- Gutter under the round bowl of a wafer dryer. It collects the rinse water and leads it to a drain at the rear.
- Datum: the bowl's axis, which rises 10° to the front, and the shell's rear edge.
- The bowl's shell is 316L, 228.6 mm outside. Its bottom has an opening 39.4 mm wide that runs 112 mm forward from the rear edge.
- At the rear edge stands a flat 316L wall, 50 mm wide, reaching 150.8 mm below the axis. The drain's bore in it is 28.6 mm across, centred 128 mm below the axis; its hole in the wall is 32 mm.
- A flat plate closes the front end, 112 mm from the rear edge.
- It carries up to 7.6 L/min of deionized water, then warm nitrogen, at 20 to 100 °C. It may not rust, leak or hold puddles.
- Quantity: 150 a year.

Water must leave the bowl without meeting a ledge. The trough is a U of 316L, laser-cut from 2.28 mm sheet and folded twice, so its only seams are those to its neighbours. These are TIG-welded, and the metal is electropolished.

- **Width:** 44 mm outside and 39.4 mm inside. The inner faces line up with the shell's opening, and the drain's 32 mm hole has 3.7 mm on each side.
- **Depth:** the inner floor lies 142.2 mm below the axis. The drain bore's lowest point is 128 + 14.3 = 142.3 mm down, so the water meets no sill.
- **Fall:** the axis's slope does the work: 112 × sin 10° = 19 mm from front to rear. The floor can stay parallel to the axis, and the part needs no taper.
- **Upper edges:** cut straight, 112.6 mm below the axis, where their inner corners meet the outside of the shell.
- **Bends:** 3 mm inside radius, which leaves no sharp corner to hold dirt.

The model, in CadQuery:

```python
"""Trough."""

from math import sqrt
import cadquery as cq

GA13 = 2.28
BOWL_R = 114.3
TROUGH_W = 44
TROUGH_Y = -144.5
TROUGH_L = 112
BEND_R = 3  # inside

TROUGH_RIM = -sqrt(BOWL_R ** 2 - (TROUGH_W / 2 - GA13) ** 2)  # it stands on the outside of the shell, flush with the opening


def channel(width, bottom, r):
    """A block from bottom up to the rim, with its two lower long edges rounded."""
    return (
        cq.Workplane("XY", origin=(0, bottom, 0))
        .box(width, TROUGH_RIM - bottom, TROUGH_L, centered=(True, False, False))
        .faces("<Y")
        .edges("|Z")
        .fillet(r)
    )


def make_trough():
    outside = channel(TROUGH_W, TROUGH_Y, BEND_R + GA13)
    inside = channel(TROUGH_W - 2 * GA13, TROUGH_Y + GA13, BEND_R)
    return outside.cut(inside)


result = make_trough()
```
